- Two of these, 39 mm apart, hang a ball caster below a robot car's wooden plate.
- Distance from the plate's underside to the caster's flange: 32 mm.
- Top joint: M2.5 × 8 screw through a 0.8 mm washer and the 3 mm plate, whose hole is 2.8 mm.
- Bottom joint: M2.5 × 8 screw through the 1 mm flange, whose ear has a 4.5 mm radius.
- Load: at most 7 N down on the pair, and 0.35 N of drag at the floor, 52 mm below the plate.
- Smooth floors, indoors.
- 4,000 a year.

Two screws have to meet in one slim post, so it needs a thread in each end and a grip for a spanner. Hexagon brass bar, 5 mm across flats, gives the grip as bought and fits within the flange's ear. Free-cutting C360 suits the small taps. Each piece is sawn, then faced to 32 mm, drilled and tapped from both ends.

The lower screw reaches 7 mm in and the upper one 4.2 mm. Both ends get 8 mm of thread in a hole drilled 10 mm deep, so the spacer can go in either way up.

Drag at the floor bends the pair with 0.35 × 52 = 18 N mm, or 9 N mm each. At the threaded section that is below 1 MPa. The wood under the small end face is the weaker side of this joint.

CAD program (build123d, mm):

```python
"""Caster spacer."""

from math import radians, tan
from build123d import *

PLATE_Z = 52
SCREW_D = 2.5
SCREW_PITCH = 0.45
CASTER_H = 20
SPACER_AF, SPACER_THREAD, SPACER_DRILL = 5, 8, 10
SPACER_L = PLATE_Z - CASTER_H

with BuildPart() as spacer:
    with BuildSketch():
        RegularPolygon(SPACER_AF / 2, 6, major_radius=False)
    extrude(amount=SPACER_L)
    core = (SCREW_D - SCREW_PITCH) / 2
    hole = [(0, 0), (SCREW_D / 2, 0), (SCREW_D / 2, SPACER_THREAD), (core, SPACER_THREAD), (core, SPACER_DRILL), (0, SPACER_DRILL + core / tan(radians(59)))]
    with BuildSketch(Plane.XZ):
        Polygon(*hole, align=None)
        Polygon(*[(r, SPACER_L - z) for r, z in reversed(hole)], align=None)
    revolve(axis=Axis.Z, mode=Mode.SUBTRACT)

result = spacer.part
```
